The gear turns the hollow forearm shaft of a welding robot, and it also passes the bearing preload along that shaft. Datum: outer face of the rear bearing, on the shaft's axis.
- Shaft: 70 mm, with a key 8 wide that stands 3 proud, from 8 to 40 mm past the datum.
- Bearing: inner ring 80 mm across at its face; the outer ring begins at 90 mm and must not be touched.
- Lock nut: its face is 50 mm from the datum and presses the gear against the inner ring.
- Pinion: module 1.5, 20 teeth, 20° pressure angle, straight; from 31 to 51 mm, its axis 81 mm from the shaft's. Total backlash as cut 0.24 mm, half from each gear.
- Housing: 140 mm bore round the gear.
- Torque: 54 N m, 135 at peak, both ways, in grease.

An 81 mm centre distance with a 20-tooth pinion gives 88 teeth and 135 mm over the tips, 2.5 mm clear of the housing. The teeth are 18 mm wide, so the pinion overlaps them by 1 mm at each side. At peak the tooth force is 135 / 0.066 = 2,045 N, and the root stress about 2,045 / (18 × 1.5 × 0.44) = 172 MPa, which hardened 42CrMo4 carries well.

The gear has to fill the 50 mm between bearing and nut, so an 82 mm hub, 32 mm long, does the spacer's job as well. It covers the inner ring's face and stays clear of the outer ring. That leaves only 2.5 mm of hub over the keyway's corners, the part's thinnest spot.

It is turned from thick tube, which saves boring out a 70 mm hole, then hobbed and broached. The teeth are hardened, and the bore is ground last so that the gear runs true.

The part in build123d (millimetres):

```python
"""Roll gear. z = 0 is its face at the lock nut, and z runs toward the bearing, whose face, the brief's datum, is at z = 50."""

import math
from typing import NamedTuple
from build123d import *

X, Y, Z = Vector(1, 0, 0), Vector(0, 1, 0), Vector(0, 0, 1)
CUT = Mode.SUBTRACT
METRIC = {3: (0.5, 3.4, 5.5, 2.5), 4: (0.7, 4.5, 7, 3), 5: (0.8, 5.5, 8.5, 4), 6: (1, 6.6, 10, 5), 8: (1.25, 9, 13, 6),
          10: (1.5, 11, 16, 8), 12: (1.75, 13.5, 18, 10), 16: (2, 18, 24, 14), 20: (2.5, 22, 30, 17)}
KEYS = {8: (2, 0.8), 10: (3, 1.2), 14: (5, 2), 19: (6, 2.5), 22: (6, 2.5), 32: (10, 3), 70: (8, 3)}  # DIN 6885, by shaft: width, height over the shaft; the hollow 70 takes a small one
LEAD_IN = 0.5
FIT = 0.02


class Gear(NamedTuple):
    module: float
    teeth: int
    width: float


def spot(point, way=Z):
    """A place at point whose z runs along way."""
    return Plane(Vector(point), x_dir=Y if abs(Vector(way).X) > 0.99 else X - Vector(way) * Vector(way).X, z_dir=way).location


def polar(radius, angle):
    return radius * math.cos(math.radians(angle)), radius * math.sin(math.radians(angle))


BASE_Z = 575
SHOULDER_X, SHOULDER_Z = -190, 430
UPPER_ARM = 760
ELBOW_RISE = 200
FOREARM = 1045
LEAN, LIFT = 4, 1.5
FLOOR = Location()
BASE = Pos(0, 0, BASE_Z)
UPPER = BASE * Pos(SHOULDER_X, 0, SHOULDER_Z) * Rot(0, -LEAN, 0)
FORE = UPPER * Pos(0, 0, UPPER_ARM) * Rot(0, LIFT, 0) * Pos(0, 0, ELBOW_RISE)  # on axis 4, over axis 3
WRIST = FORE * Pos(-FOREARM, 0, 0)
ROLL_GEAR = Gear(1.5, 88, 18)
ROLL_BEARING = (70, 100, 16)


def outline(points):
    """A face through corners (u, v) or (u, v, radius)."""
    ends, edges = [], []
    for a, b, c in zip(points[-1:] + points[:-1], points, points[1:] + points[:1]):
        p, r = Vector(*b[:2]), b[2] if len(b) > 2 else 0
        u, v = (Vector(*a[:2]) - p).normalized(), (Vector(*c[:2]) - p).normalized()
        half = math.radians(u.get_angle(v)) / 2
        r = r if half < math.pi / 2 - 1e-4 else 0
        ends.append((p + u * (r / math.tan(half)), p + (u + v).normalized() * (r / math.sin(half) - r) if r else None, p + v * (r / math.tan(half))))
    for (start, middle, end), (following, _, _) in zip(ends, ends[1:] + ends[:1]):
        if middle:
            edges.append(Edge.make_three_point_arc(start, middle, end))
        if (following - end).length > 1e-6:
            edges.append(Edge.make_line(end, following))
    return Face(Wire(edges))


def revolved(points, at=Location()):
    """Corners (radius, z) turned about the z of a place."""
    return Solid.revolve(Plane.XZ * outline(points), 360, Axis.Z).moved(at)


def block(x0, x1, y0, y1, z0, z1, mode=Mode.ADD):
    with Locations(((x0 + x1) / 2, (y0 + y1) / 2, (z0 + z1) / 2)):
        Box(abs(x1 - x0), abs(y1 - y0), abs(z1 - z0), mode=mode)


def rods(points, way, d, length, mode=Mode.ADD):
    """Round bosses from each point along way."""
    with Locations(*[spot(p, way) for p in points]):
        Cylinder(d / 2, length, align=(Align.CENTER, Align.CENTER, Align.MIN), mode=mode)


def holes(points, way, d, depth):
    """Holes into a face that looks along way."""
    rods(points, -way, d, depth, CUT)


def taps(points, way, m, depth, blind=True):
    """Threads at the major diameter; under a blind one the tap drill runs two pitches on."""
    holes(points, way, m, depth)
    if blind:
        holes(points, way, m - METRIC[m][0], depth + 2 * METRIC[m][0])


def stepped(outside, inside=(), start=0):
    """Corners (radius, z) of a turned piece from steps (diameter, up to z) or (diameter, up to z, diameter there), with its edges broken."""
    def run(steps):
        return [p for (d, z, *to), z0 in zip(steps, [start] + [s[1] for s in steps]) for p in ((d / 2, z0), ((to[0] if to else d) / 2, z))]
    corners = run(outside) + run(inside or [(0, outside[-1][1])])[::-1]
    corners = [p for p, q in zip(corners, corners[-1:] + corners) if p != q]
    broken = []
    for a, b, c in zip(corners[-1:] + corners[:-1], corners, corners[1:] + corners[:1]):
        p, u, v = Vector(*b), Vector(*b) - Vector(*a), Vector(*c) - Vector(*b)
        size = min(LEAD_IN, u.length / 3, v.length / 3)
        if b[0] and size > 0.2 and u.normalized().cross(v.normalized()).Z > 0.9:
            broken += [tuple(p - u.normalized() * size)[:2], tuple(p + v.normalized() * size)[:2]]
        else:
            broken.append(b)
    return broken


def toothed(gear, backlash=None):
    """The face of a 20 degree involute gear, with a tooth on x."""
    m, n = gear.module, gear.teeth
    backlash = 0.08 * m if backlash is None else backlash
    pitch, pressure = m * n / 2, math.radians(20)
    base, root, tip = pitch * math.cos(pressure), pitch - 1.25 * m, pitch + m

    def half(r):
        a = math.acos(min(base / r, 1))
        return math.degrees((math.pi * m / 2 - backlash) / (2 * pitch) + math.tan(pressure) - pressure - math.tan(a) + a)

    low = max(base, root + 0.3 * m)
    foot = half(low) + math.degrees(0.22 * m / root)
    edges = []
    for k in range(n):
        at = lambda r, a: Vector(*polar(r, 360 * k / n + a))
        flank = lambda s: [at(r, s * half(r)) for r in (low, (low + tip) / 2, tip)]
        knee = lambda s: [at(root + 0.3 * m, s * half(low)), at(root, s * foot)]
        edges += [Edge.make_three_point_arc(*flank(s)) for s in (-1, 1)]
        lines = [(flank(-1)[2], flank(1)[2]), (at(root, foot), at(root, 360 / n - foot)), knee(-1), knee(1), (knee(-1)[0], flank(-1)[0]), (knee(1)[0], flank(1)[0])]
        edges += [Edge.make_line(a, b) for a, b in lines if (a - b).length > 1e-6]
    return Face(Wire(edges))


def cut_teeth(gear, start):
    blank = Face(Wire.make_circle(gear.module * (gear.teeth / 2 + 2)), [toothed(gear).outer_wire()])
    extrude(Plane.XY.offset(start) * blank, amount=gear.width, dir=Z, mode=CUT)


def key(d, z0, z1, mode=Mode.ADD):
    """The key on a shaft, or its way in a hub; it lies on x."""
    w, over = KEYS[d]
    play = 0 if mode == Mode.ADD else FIT / 2
    block(0, d / 2 + over + (0.3 if play else 0), -w / 2 - play, w / 2 + play, z0, z1, mode)


def gear_blank(gear, hub, hub_length, bore):
    """The teeth stand on z = 0, with the hub above them."""
    top = gear.width + hub_length
    return stepped([(gear.module * (gear.teeth + 2), gear.width), *([(hub, top)] if hub_length else [])], [(bore, top)])


ROLL_GEAR_HUB = (82, 32)
ROLL_GEAR_BLANK = gear_blank(ROLL_GEAR, *ROLL_GEAR_HUB, ROLL_BEARING[0])
FRAMES = {"track": FLOOR, "carriage": FLOOR, "track pinion": FLOOR, "track rotor": FLOOR, "oiler wheel": FLOOR, "turret": BASE, "centre gear": BASE, "waist rotor": BASE, "shoulder rotor": BASE,
          "upper arm": UPPER, "elbow": FORE, "elbow rotor": FORE, "roll pinion": FORE, "roll rotor": FORE, "forearm": FORE, "bend input": FORE, "bend rotor": FORE,
          "mitre shaft": FORE, "tool pulley": FORE, "tool rotor": FORE, "wrist": WRIST, "side shaft": WRIST, "flange": WRIST, "door": FLOOR, "lower lock": FLOOR, "upper lock": FLOOR}


def run(body, *points, at=Location()):
    """Points of a cable in a body's frame."""
    return [(body, (FRAMES[body] * at * Pos(p)).position) for p in points]


gear = ROLL_GEAR
blank = ROLL_GEAR_BLANK
bore = ROLL_BEARING[0]
hub = ROLL_GEAR_HUB
set_screw = 0

with BuildPart() as piece:
    add(revolved(blank))
    cut_teeth(gear, 0)
    if bore:
        key(bore, 0, gear.width + hub[1], CUT)
    if set_screw:
        taps([(0, hub[0] / 2, gear.width + hub[1] / 2)], Y, set_screw, hub[0] / 2, blind=False)

result = piece.part
```
